The left side of a carrier's equipment bay needs a guard, 40 a year, that keeps branches thicker than 15 mm off the upper part of an oil filter and a fuel tank while letting air through to an oil cooler. It hangs from the underside of a 40 mm square rail, 590 mm above ground, from two M6 threads in the rail's middle at x = 60 and 460 mm, whose heads stand 0.6 mm proud; the part to cover reaches from x = 64 to 520 and from 440 mm height up, and the filter's can, 114 mm high, must come out below the guard, over a track that reaches 304 mm. A 10 mm wiring loom has to be tied along its inner side, and a knee may push its lower edge with 100 N.

Air and branches set the pattern: 12 mm square holes at 18 mm pitch, 27 across and 7 high. They open a third of the face and stop anything thicker than 12 mm. The 6 mm bars between them also take cable ties, so the loom needs no clips.

The guard is one piece of 3.04 mm S235, laser cut, folded and powder coated. A 38 mm flange goes under the rail and puts the face flush with the rail's outer side. A 14 mm return at the bottom stiffens the free edge and turns its sharp side inward. The holes stay well clear of both bends, so folding doesn't pull them out of shape.

It runs from x = 0 to 520, which places each screw 60 mm from an end. The lower edge is at 430 mm, which leaves 126 mm above the track for the filter's can. A 100 N push there puts 14 N m on the top row of holes and 16 N m on the flange, and all of it ends at the two screws. Only some 40 mm of the flange works round each, less the 6.6 mm hole, and some 80 mm of the top row, where the holes leave 24 mm of metal. A push midway makes that 155 MPa in the flange and 189 MPa between the holes; one right below a screw puts nearly all of it there, up to 310 and 378 MPa, and S235 yields at 235. As drawn, the guard can thus stay bent at a screw. Before the guard is made, each screw needs a steel plate of 60 x 25 x 5 mm between its head and the flange, 60 mm along the rail, and must be an M6 x 20. The flange then bends over 60 mm, at 173 MPa, and the top row over some 114 mm with 47 mm of metal, at 192 MPa.

The part in CadQuery (millimetres):

```python
"""Bay guard. Square-hole sheet on the left; y = 0 is its outer face."""

import cadquery as cq

SHEET = 3.04
FRAME_TUBE = (40, 40, 3, 5)
FRAME = FRAME_TUBE[0]
CLEAR = {3: 3.4, 4: 4.5, 5: 5.5, 6: 6.6, 8: 9, 10: 11, 12: 13.5, 20: 22}  # clearance holes by thread
RIVET_HEAD = 0.6
RAIL_Z = 610
RAIL_LOW = RAIL_Z - FRAME / 2
FLANGE_W, RETURN_W, PANEL_TOP = 38, 14, RAIL_LOW - RIVET_HEAD
GUARD_FROM, GUARD_TO, GUARD_LOW, GUARD_SCREWS, GUARD_HOLE, GUARD_PITCH = 0, 520, 430, (60, 460), 12, 18
BEND = 3  # inside bend radius

columns, rows = int((GUARD_TO - GUARD_FROM) / GUARD_PITCH) - 1, int((PANEL_TOP - GUARD_LOW) / GUARD_PITCH) - 1

# Folded sheet: panel, bottom return and top flange
guard = (
    cq.Workplane("YZ")
    .workplane(offset=GUARD_FROM)
    .polyline([
        (-RETURN_W, GUARD_LOW),
        (0, GUARD_LOW),
        (0, PANEL_TOP),
        (-FLANGE_W, PANEL_TOP),
        (-FLANGE_W, PANEL_TOP - SHEET),
        (-SHEET, PANEL_TOP - SHEET),
        (-SHEET, GUARD_LOW + SHEET),
        (-RETURN_W, GUARD_LOW + SHEET),
    ])
    .close()
    .extrude(GUARD_TO - GUARD_FROM)
    .edges("|X").edges(">>Y[-2]").fillet(BEND)
    .edges("|X").edges(">Y").fillet(BEND + SHEET)
)

# Square holes through the panel
holes = (
    cq.Workplane("XZ", origin=((GUARD_FROM + GUARD_TO) / 2, 0, (GUARD_LOW + PANEL_TOP) / 2))
    .rarray(GUARD_PITCH, GUARD_PITCH, columns, rows)
    .rect(GUARD_HOLE, GUARD_HOLE)
    .extrude(1.5 * SHEET, both=True)
)
guard = guard.cut(holes)

# Screw holes through the top flange
screws = (
    cq.Workplane("XY", origin=(0, -FRAME / 2, PANEL_TOP))
    .pushPoints([(x, 0) for x in GUARD_SCREWS])
    .circle(CLEAR[6] / 2)
    .extrude(1.5 * SHEET, both=True)
)
guard = guard.cut(screws)

result = guard
```
